- Plain bearing for a robot's leg drum, one at each end, on a fixed aluminium tube.
- Tube: 27.96 mm outside. At the inner end it meets a flange through a 1.2 mm root radius; at the outer end a retaining ring, 32.2 mm across, holds the drum.
- Sixteen M3 countersunk screws sit flush in the tube's flange. Their countersinks reach in to 30.5 mm across, under the bush.
- Drum: aluminium, 30 mm bore, 24 mm long. Its end faces stand 1 mm from the tube's flange and 1.1 mm from the ring, and must not touch them.
- Round the outer end is the leg, with a 33 mm hole.
- Gear force: up to 348 N across the axis, at worst on one bush.
- Swings up to 180° either way at 200° a second, a few times per jump.
- No regular greasing; some dust; -10 to +35 °C.
- The same piece must fit both ends. 200 a year.

Slow swings and a small load suit a dry plastic bush. On one bush, 348 N over 28 x 6.6 mm is 1.9 MPa, at 49 mm a second. Acetal bears that without grease, and is far lighter and thinner than a ball bearing of this bore.

The body is 7 mm long with a 1 mm wall. I turn it to 30.06 mm outside, a press fit, and to 28.06 mm inside. Pressing it in closes the bore to about 28 mm, which leaves a running fit on the tube.

A 1 mm flange fills the gap at the drum's end, but for 0.1 mm of play, and takes the side thrust. At the inner end the countersinks take about half of its rubbing face; the land between them carries the thrust, but no screw head may stand proud. At 32.8 mm across it passes inside the leg's hole. Once fitted, the flange is trapped, so the bush can't creep out.

The bore opens in a 1.2 mm cone at the flange, to clear the tube's root radius. The outer end doesn't need it, but with it one piece serves both ends.

CAD program (FreeCAD, mm):

```python
"""Flanged bush. Pressing it in closes its bore to the tube's nominal size (CARRIER_D); its flange is trapped."""

import FreeCAD as App
import Part
from FreeCAD import Vector

EDGE = 0.3                     # lead-in and edge break
PRESS = 0.06                   # a press fit, onto the shaft


def section(points):
    """A half section from (diameter, height) points, to be revolved."""
    points = [Vector(d / 2, 0, z) for d, z in points]
    return Part.Face(Part.makePolygon(points + points[:1]))


CARRIER_D = 28
BUSH_FLANGE = 1
BUSH_L = 7
CARRIER_ROOT = 1.2
DRUM_STUB = 34
DRUM_BORE = 30
DRUM_BUSH_OUT = [
    (DRUM_STUB - 1.2, 0),
    (DRUM_STUB - 1.2, BUSH_FLANGE),
    (DRUM_BORE + PRESS, BUSH_FLANGE),
    (DRUM_BORE + PRESS, BUSH_FLANGE + BUSH_L - EDGE),
    (DRUM_BORE + PRESS - 2 * EDGE, BUSH_FLANGE + BUSH_L),
]
DRUM_BUSH_IN = [
    (CARRIER_D + PRESS + 2 * CARRIER_ROOT, 0),    # it clears the tube's root radius
    (CARRIER_D + PRESS, CARRIER_ROOT),
    (CARRIER_D + PRESS, BUSH_FLANGE + BUSH_L - 0.2),
    (CARRIER_D + PRESS + 2 * 0.2, BUSH_FLANGE + BUSH_L),
]

bush = section(DRUM_BUSH_OUT + DRUM_BUSH_IN[::-1]).revolve(Vector(0, 0, 0), Vector(0, 0, 1), 360)

result = bush
Part.show(result)
```
